- Drives one rubber track of a 500 g robot from a small gearmotor, with no outer bearing.
- Datum: the gearbox face, on the shaft's axis. The 3 mm shaft stands out 9.3 mm and is 2.5 mm over a flat on its last 8 mm. A bush stands out 0.6 mm and must not be rubbed.
- Track: its middle is 3.45 mm out from the face, its inner side at 17.5 mm radius. Two rows of lugs, staggered by half a pitch, leave a 2 mm groove between them. Lugs are 3 mm high, 4.6 mm wide at the foot, 1.7 mm at the tip, at 9.59 mm pitch.
- Stall torque is 0.155 N m, in both directions.
- Inboard of the face, the motor housing fills a radius of 10.1 mm; a circuit board begins 4.8 mm in.
- Users may add an optical sensor inboard that needs twelve pulses a turn.
- It is fitted with hand tools, without loose parts. 8,000 a year.

Twelve lug pitches make 115 mm, a pitch radius of 18.3 mm, which suits a track carried at 17.5 mm. So there are twelve teeth a row, the rows turned 15° to each other. Between them a 1.5 mm disc runs in the track's 2 mm groove and keeps it from walking off.

Acetal is tough and slides well on rubber and steel. Injection moulding gives all the teeth in one shot, and faces drafted 1.5° away from the disc let a two-plate mould open.

The D-shaped bore is 3.05 mm. Two short crush ribs, 0.25 mm tight on the diameter, press it against the flat, and a 0.8 mm slit lets the hub give. The hub stops on the end of the shaft's flat, 0.45 mm short of the bush.

Twelve fingers, each 3.2 mm wide, reach inboard for the sensor. They pass outside the motor housing at about 11 mm radius and end 0.85 mm before the circuit board.

The model, in CadQuery:

```python
"""Drive sprocket. Its origin is on the shaft's axis in the middle of the track, 3.45 mm out from the gearbox face; z runs outward.

Pushed on the 3 mm D shaft with some 40 N, until it stops on the end of the flat. Two short ribs press the flat home; the slit lets the hub give."""

import math
import cadquery as cq

AXLE_Z = 19.5
TRACK_Y = 41.75
TRACK_T = 2
SPROCKET_R = AXLE_Z - TRACK_T
TEETH = 12
DISC_T = 1.5
RIM_R, RIM_BORE_R = 13.4, 10.9
RIM_OUT, RIM_IN = 5.6, -2.5
WEB_OUT, WEB_IN, WEB_R = 1.4, -0.6, 0.6
TOOTH_ROOT_W, TOOTH_TIP_W = 4.1, 3.4
TOOTH_R, TOOTH_ROOT_R = 1.35, 1.3
TOOTH_ROOT_Z, TOOTH_MID_Z, TOOTH_TIP_Z = 4.7, 4.2, 3.1
FINGER_W, FINGER_END = 3.2, -7.4
SPROCKET_DRAFT = 1.5
HUB_D, HUB_IN = 7.4, -2.4
SLIT_W, SLIT_END = 0.8, 6.7
SHAFT_GRIP, SHAFT_PLAY = 0.25, 0.05
CRUSH_D, CRUSH_L, CRUSH_RAMP, CRUSH_ANGLES = 0.6, 1.5, 0.6, (-55, 55)
MOTOR_Y = 38.3
SHAFT_D, SHAFT_FLAT, SHAFT_L, SHAFT_FLAT_L = 3, 2.5, 9.3, 8  # 3 mm D shaft of the N20 size
SHAFT_END = MOTOR_Y + SHAFT_L - TRACK_Y


def slope(height, angle):
    """How far a drafted wall moves over that height."""
    return height * math.tan(math.radians(angle))


def tooth_outline(less):
    """A row of teeth seen along the axle, smaller by less all round."""
    root, tip = RIM_R + 0.2 - less, SPROCKET_R - 0.05 - less
    root_half, tip_half = TOOTH_ROOT_W / 2 - less, TOOTH_TIP_W / 2 - less
    tooth = [(root - 1, -root_half), (tip, -tip_half), (tip, tip_half), (root - 1, root_half), (root - 1, -root_half)]
    return (
        cq.Sketch()
        .circle(root)
        .parray(0, 0, 360, TEETH)
        .polygon(tooth)
        .reset()
        .clean()
        .vertices()
        .filter(lambda v: math.hypot(v.X, v.Y) > tip)
        .fillet(TOOTH_R - less)
        .reset()
        .vertices()
        .filter(lambda v: math.hypot(v.X, v.Y) < root + 0.01)
        .fillet(TOOTH_ROOT_R + less)
        .reset()
    )


def make_tooth_row(side):
    """The teeth on one side of the disc; their free faces curve down toward the tips."""
    turn = 180 / TEETH if side > 0 else 0
    sections = [
        tooth_outline(slope(z, SPROCKET_DRAFT)).moved(cq.Location(cq.Vector(0, 0, side * z), cq.Vector(0, 0, 1), turn))
        for z in (0, TOOTH_ROOT_Z + 1)
    ]
    teeth = cq.Workplane("XY").placeSketch(*sections).loft(ruled=True)
    envelope = (
        cq.Workplane("XZ")
        .moveTo(RIM_R - 1, side * TOOTH_ROOT_Z)
        .threePointArc((RIM_R + 2, side * TOOTH_MID_Z), (SPROCKET_R, side * TOOTH_TIP_Z))
        .lineTo(SPROCKET_R, 0)
        .lineTo(RIM_R - 1, 0)
        .close()
        .revolve(360, (0, 0), (0, 1))
    )
    return teeth.intersect(envelope)


def make_sprocket_body():
    """Disc, rim and web with two staggered rows of teeth and the ring of encoder fingers."""
    outer_teeth, inner_teeth = make_tooth_row(1), make_tooth_row(-1)
    lean = lambda z: slope(abs(z), SPROCKET_DRAFT)
    body = (
        cq.Workplane("XZ")
        .polyline([
            (0, WEB_IN), (RIM_BORE_R, WEB_IN), (RIM_BORE_R + lean(FINGER_END - WEB_IN), FINGER_END),
            (RIM_R - lean(FINGER_END), FINGER_END), (RIM_R, -DISC_T / 2), (SPROCKET_R, -DISC_T / 2),
            (SPROCKET_R, DISC_T / 2), (RIM_R, DISC_T / 2), (RIM_R - lean(RIM_OUT), RIM_OUT),
            (RIM_BORE_R + lean(RIM_OUT - WEB_OUT), RIM_OUT), (RIM_BORE_R, WEB_OUT), (0, WEB_OUT),
        ])
        .close()
        .revolve(360, (0, 0), (0, 1))
        .edges(">Z")
        .fillet(0.4)
        .edges("%CIRCLE")
        .filter(lambda e: abs(e.radius() - RIM_BORE_R) < 0.001)
        .fillet(WEB_R)
    )
    body = body.union(outer_teeth).union(inner_teeth)
    # gaps between the fingers
    gap = 2 * math.pi * (RIM_R + RIM_BORE_R) / 2 / TEETH - FINGER_W
    gaps = (
        cq.Workplane("XY", origin=(0, 0, FINGER_END))
        .polarArray((RIM_R + RIM_BORE_R) / 2, 180 / TEETH, 360, TEETH)
        .rect(RIM_R - RIM_BORE_R + 4, gap)
        .extrude(RIM_IN - FINGER_END, taper=SPROCKET_DRAFT)
    )
    return body.cut(gaps)


def is_hub_root(edge):
    """One of the two circles where a hub stands on the web."""
    return edge.radius() < RIM_BORE_R / 2 and min(abs(edge.Center().z - z) for z in (WEB_IN, WEB_OUT)) < 0.01


body, bore, stop = make_sprocket_body(), SHAFT_D + SHAFT_PLAY, SHAFT_END - SHAFT_FLAT_L
rib = (
    cq.Workplane("XZ")
    .polyline([(0, -CRUSH_RAMP), (CRUSH_D / 2, 0), (CRUSH_D / 2, CRUSH_L), (0, CRUSH_L + CRUSH_RAMP)])
    .close()
    .revolve(360, (0, 0), (0, 1))
)
hub = (
    cq.Workplane("XZ")
    .polyline([(0, HUB_IN), (HUB_D / 2 - 0.1, HUB_IN), (HUB_D / 2, 0), (HUB_D / 2 - 0.3, SHAFT_END), (0, SHAFT_END)])
    .close()
    .revolve(360, (0, 0), (0, 1))
    .edges(">Z")
    .fillet(0.5)
)
sprocket = body.union(hub).edges("%CIRCLE").filter(is_hub_root).fillet(WEB_R)

# D-shaped bore
flat_x = SHAFT_D / 2 - SHAFT_FLAT
flat_half = math.sqrt((bore / 2) ** 2 - flat_x**2)
shaft_hole = (
    cq.Workplane("XY", origin=(0, 0, HUB_IN))
    .moveTo(flat_x, -flat_half)
    .threePointArc((bore / 2, 0), (flat_x, flat_half))
    .close()
    .extrude(SHAFT_END - HUB_IN)
)
sprocket = sprocket.cut(shaft_hole)

for angle in CRUSH_ANGLES:
    sprocket = sprocket.union(
        rib.translate(((SHAFT_D - SHAFT_GRIP + CRUSH_D) / 2, 0, 0)).rotate((0, 0, 0), (0, 0, 1), angle)
    )

lead_in = cq.Solid.makeCone(bore / 2 + 0.4, bore / 2 + 0.05, stop - HUB_IN, cq.Vector(0, 0, HUB_IN))
slit = (
    cq.Workplane("XY", origin=(0, 0, HUB_IN))
    .center(SLIT_END / 2, 0)
    .rect(SLIT_END, SLIT_W)
    .extrude(SHAFT_END - HUB_IN)
    .edges("|Z")
    .fillet(SLIT_W / 4)
)
sprocket = sprocket.cut(cq.Workplane(obj=lead_in)).cut(slit)

result = sprocket
```
